Floor and side walls of a shopping robot's chassis; one per cart, 40 a year, damp indoor floors. Coordinates x,y,z in mm from the ground under the drive axle, y rearward. Floor top z31; walls outside x±173.

On each wall: drive at y0,z100 (78 body, four M6 on 96, at 45°); upright's socket inside, M6 at y−44/−76,z152/198; roller, M6, y170,z48. Water runs down the uprights at (±132,−60).

Cross walls 3 thick, fronts y−260/−97, tabs 20 wide at x±60. Tail panel leans 8° from y197; its foot reaches y178.

Nose: beam 40 wide to y−394; skid, M5, y−312/−364; scanner y−455, three M4 on 90, one foremost; guard radius 57, 30 high, 3 thick, welded to floor and, at y−370, to beam. Castors sweep 69 about (±100,−338), on a rocker that tilts 3.4° each way about z125. A foot: 700 N.

On the floor: battery straps, M5, (±112,−193.5/−114.5); ventilated electronics box, M4, (±120,64/102); switchgear, M3, (−143,−244/−140), (144,−248.5/−184.5/−169.5/−105.5), (111,−173/−135), (75/141,158).

Everything bolts or welds to this piece, so floor and walls are one 3 mm S235 sheet: laser cut, with two R3 bends, then welded to its neighbours and powder coated. All holes come from the same cut, which places both drives without a fixture.

The walls are highest at the sockets, where they reach z 226. They fall to z 120 at the front and about z 150 at the tail, and two windows in each save mass. Between the castors the floor narrows to a 46 mm spine, whose sides are about 7 mm clear of the sweeping wheels while the rocker is level. At its stop the wheels come 5.6 mm nearer, which leaves about 2 mm. The floor's front edge, at y −267, is always only 2 mm clear. So turn both castors right round at each stop before the covers go on.

The spine then widens to a tip of radius 59 under the scanner guard. The beam ends short of the tip, where the floor alone would yield under a foot, at about 600 MPa. The guard, welded on edge, carries that load back to the beam: 700 N × 141 mm on two legs of 3 × 30 (900 mm³) gives 110 MPa, against a yield of 235.

The drive, strap and scanner screws get self-clinching nuts, since 3 mm is thin for M4 to M6 threads. The M3 holes are tapped in the sheet. Slots for the cross walls' tabs set them for welding. Thirteen slots of 50 × 6 let air in under the electronics, and 8 mm holes drain the uprights.

The part in CadQuery (millimetres):

```python
"""Tray."""

import math
import cadquery as cq

SIDES = (-1, 1)
CLEAR = {2: 2.4, 2.5: 2.9, 3: 3.4, 4: 4.5, 5: 5.5, 6: 6.6, 8: 9}  # ISO 273, medium
CLINCH = {3: (4.2, 6.3, 1.5), 4: (5.4, 7.9, 2), 5: (6.4, 8.7, 2), 6: (8.7, 11, 4)}  # self-clinching nuts: shank, body, height


def sin(degrees):
    return math.sin(math.radians(degrees))


def cos(degrees):
    return math.cos(math.radians(degrees))


def pairs(*spots):
    """Each spot on the left and on the right."""
    return [(side * x, y) for x, y in spots for side in SIDES]


SKIRT_Z = 40
SHELL_WALL = 3
TAIL_LEAN = 8
TAIL = cq.Plane((0, 202, SKIRT_Z), (-1, 0, 0), (0, cos(TAIL_LEAN), sin(TAIL_LEAN)))  # the flat of the tail
STEEL, STEEL_R = 3, 3  # sheet and inner bend radius
TRAY_Z, WALL_X = 28, 173  # the tray's underside and the outer face of its walls
FLOOR_Z = TRAY_Z + STEEL
TRAY_FRONT, TRAY_REAR = -267, 190
WALL_EDGE = [(TRAY_FRONT, 120), (-100, 226), (-22, 226), (50, 160), (TRAY_REAR, 150)]  # top edge of the walls: y, z
WALL_WINDOWS = [[(-240, 60), (-120, 60), (-120, 180), (-240, 105)], [(72, 60), (140, 60), (160, 130), (72, 136)]]
FRONT_BULKHEAD_Y, MID_BULKHEAD_Y = -260, -97  # front faces; the bay between them takes two batteries 2 over size
BULKHEAD_TAB = (60, 20)
BEAM_W = 40
SPINE = [(BEAM_W / 2 + 3, TRAY_FRONT), (BEAM_W / 2 + 3, -356), (46, -396)]  # between the castors; it widens under the scanner
ROLLER_D = 50
ROLLER_Y = 170
ROLLER_LIFT = 23
ROLLER_Z = ROLLER_D / 2 + ROLLER_LIFT
SKID_SCREWS = [(0, -364), (0, -312)]
WHEEL_D = 200
LANTERN_D = 78
BLOCK_HOLES_D = 96
BATTERY = (181, 77, 167)
BATTERY_GAP = 2
BATTERY_Y = [(FRONT_BULKHEAD_Y + STEEL + MID_BULKHEAD_Y + side * (BATTERY[1] + BATTERY_GAP)) / 2 for side in SIDES]
STRAP_SCREW_X = 112
STRAP_OFF = 23
STRAP_SCREWS = pairs(*[(STRAP_SCREW_X, y + STRAP_OFF) for y in BATTERY_Y])
RELAY_AT, RELAY_HOLES = (-143, -192), [(0, -52), (0, 52)]
CONTACTORS, CONTACTOR_HOLES = [(144, y) for y in BATTERY_Y], [(0, -32), (0, 32)]  # in series; the front one closes first
RESISTOR_AT, RESISTOR_HOLES = (111, sum(BATTERY_Y) / 2 + STRAP_OFF), [(0, -19), (0, 19)]  # between the straps' feet; it bridges the rear contactor
CUTOFF_AT, CUTOFF_HOLES = (108, 158), [(-33, 0), (33, 0)]
BOX_Y = 44  # outside of the electronics box's back
BUFFER_X = 120
BUFFER_DEPTHS = (20, 58)
BUFFERS = pairs(*[(BUFFER_X, BOX_Y + depth) for depth in BUFFER_DEPTHS])
SCANNER_Y = -455
SCANNER_PLATE_D = 104
LEVEL_SCREWS_D = 90
HOOP_R = SCANNER_PLATE_D / 2 + 2
TIP_R = HOOP_R + STEEL + 2
MAST_X = 132
MAST_Y = -60
MAST_FOOT = 145
SOCKET_SEAT = 5
SOCKET_Z = MAST_FOOT - SOCKET_SEAT
SOCKET_HOLES = pairs((16, 12), (16, 58))


def floor_unit_spots():
    """The screws of the relay, the contactors, the resistor and the cut-off."""
    units = [
        (RELAY_AT, RELAY_HOLES),
        *[(contactor, CONTACTOR_HOLES) for contactor in CONTACTORS],
        (RESISTOR_AT, RESISTOR_HOLES),
        (CUTOFF_AT, CUTOFF_HOLES),
    ]
    return [(x + dx, y + dy) for (x, y), holes in units for dx, dy in holes]


def channel(half_width, bottom, radius):
    """A long block along y, its lower edges rounded."""
    return (
        cq.Workplane("XY", origin=(0, 0, bottom))
        .box(2 * half_width, 600, 240 - bottom, centered=(True, True, False))
        .edges("|Y and <Z")
        .fillet(radius)
    )


# the bent sheet, trimmed to its side view and to the tail
tray = channel(WALL_X, TRAY_Z, STEEL_R + STEEL).cut(channel(WALL_X - STEEL, FLOOR_Z, STEEL_R))
side_view = (
    cq.Workplane("YZ")
    .polyline([(TRAY_FRONT, 0), *WALL_EDGE, (TRAY_REAR, 0)])
    .close()
    .extrude(WALL_X + 1, both=True)
    .edges("|X and (not <Z) and (not >Y)")
    .fillet(12)
)
behind_panel = cq.Workplane(TAIL).workplane(offset=-SHELL_WALL - STEEL).rect(600, 600).extrude(60)
tray = tray.intersect(side_view).cut(behind_panel)

# the spine and the scanner's seat
half = SPINE + [(TIP_R, SCANNER_Y)]
underside = cq.Workplane("XY", origin=(0, 0, TRAY_Z))
spine = underside.polyline(half + [(-x, y) for x, y in half[::-1]]).close().extrude(STEEL)
tip = underside.center(0, SCANNER_Y).circle(TIP_R).extrude(STEEL)
tray = tray.union(spine.union(tip))

# slots in the floor
tabs = (
    underside
    .pushPoints(pairs(*[(BULKHEAD_TAB[0], y + STEEL / 2) for y in (FRONT_BULKHEAD_Y, MID_BULKHEAD_Y)]))
    .rect(BULKHEAD_TAB[1] + 0.2, STEEL + 0.2)
    .extrude(STEEL)
)
vents = underside.center(0, 110).rarray(14, 1, 13, 1).slot2D(50, 6, 90).extrude(STEEL)  # air comes in under the electronics box
tray = tray.cut(tabs).cut(vents)

# holes in the floor
tray = (
    tray.copyWorkplane(cq.Workplane("XY", origin=(0, 0, FLOOR_Z)))
    .pushPoints(STRAP_SCREWS).hole(CLINCH[5][0])
    .pushPoints(floor_unit_spots()).hole(3)
    .pushPoints(SKID_SCREWS).hole(CLEAR[6])
    .pushPoints(pairs((MAST_X, MAST_Y))).hole(8)  # drains under the uprights
    .pushPoints(BUFFERS).hole(CLEAR[4])
    .center(0, SCANNER_Y)
    .polarArray(LEVEL_SCREWS_D / 2, 30, 360, 3).hole(CLINCH[4][0])
)

# holes through both walls
tray = (
    tray.copyWorkplane(cq.Workplane("YZ", origin=(WALL_X, 0, 0)))
    .pushPoints([(0, WHEEL_D / 2)]).hole(LANTERN_D + 0.4)
    .pushPoints([(MAST_Y + x, SOCKET_Z + y) for x, y in SOCKET_HOLES]).hole(CLEAR[6])
    .pushPoints([(ROLLER_Y, ROLLER_Z)]).hole(6.2)
    .center(0, WHEEL_D / 2)
    .polarArray(BLOCK_HOLES_D / 2, 45, 360, 4).hole(CLINCH[6][0])
)
for corners in WALL_WINDOWS:
    window = cq.Workplane("YZ").polyline(corners).close().extrude(WALL_X + STEEL, both=True).edges("|X").fillet(12)
    tray = tray.cut(window)

result = tray
```
